- Gives a driven steel roller its grip on conveyor belts of PVC, polyurethane or rubber.
- Datum: one end of the roller's steel core, which is 54 mm in diameter and 1,732 mm long.
- The belt runs 30 mm above the core's axis, is up to 1,550 mm wide and may lie anywhere along the core.
- A banded roller presses the belt down with about 300 N in all.
- The drive can put 43 N m on one roller steadily, and 129 N m at its peak.
- Two such rollers pull the same belt at the same shaft speed, so their diameters must agree.
- Belting dust, 5 to 40 °C; 60 covers a year.

Grip and wear call for polyurethane. At 60 covers a year a mould isn't worth making, so each is cut from bought tube. That tube is 64 mm outside, which leaves 2 mm all round to grind off.

The belt's height fixes the ground outside at 60 mm. The bore is 54.2 mm, which leaves 0.1 mm all round for the bond, and the wall is 2.9 mm once ground. The cover is one piece over the full 1,732 mm, so a belt of any width finds the same surface wherever it lies.

Torque is no problem for the bond: the peak of 129 N m at a radius of 27 mm is 4.8 kN, spread over 294,000 mm², or 0.016 N/mm².

Diameter matters more, since a larger roller would drag the belt through the other. After bonding, the cover is ground true on the roller's own journals, and the pair is matched within 0.02 mm. That is 0.03 % in speed.

The part in FreeCAD (millimetres):

```python
"""Roller cover, as ground on its core."""

import FreeCAD as App
import Part
from FreeCAD import Vector

ROLLER_D = 60
ROLLER_X = (567, 2299)
FEED_CORE_D = 54
BOND = 0.1
ROLLER_L = ROLLER_X[1] - ROLLER_X[0]


def pipe(d, wall, length):
    outer = Part.makeCylinder(d / 2, length)
    bore = Part.makeCylinder(d / 2 - wall, length)
    return outer.cut(bore)


core = FEED_CORE_D
length = ROLLER_L

result = pipe(ROLLER_D, (ROLLER_D - core) / 2 - BOND, length)
Part.show(result)
```
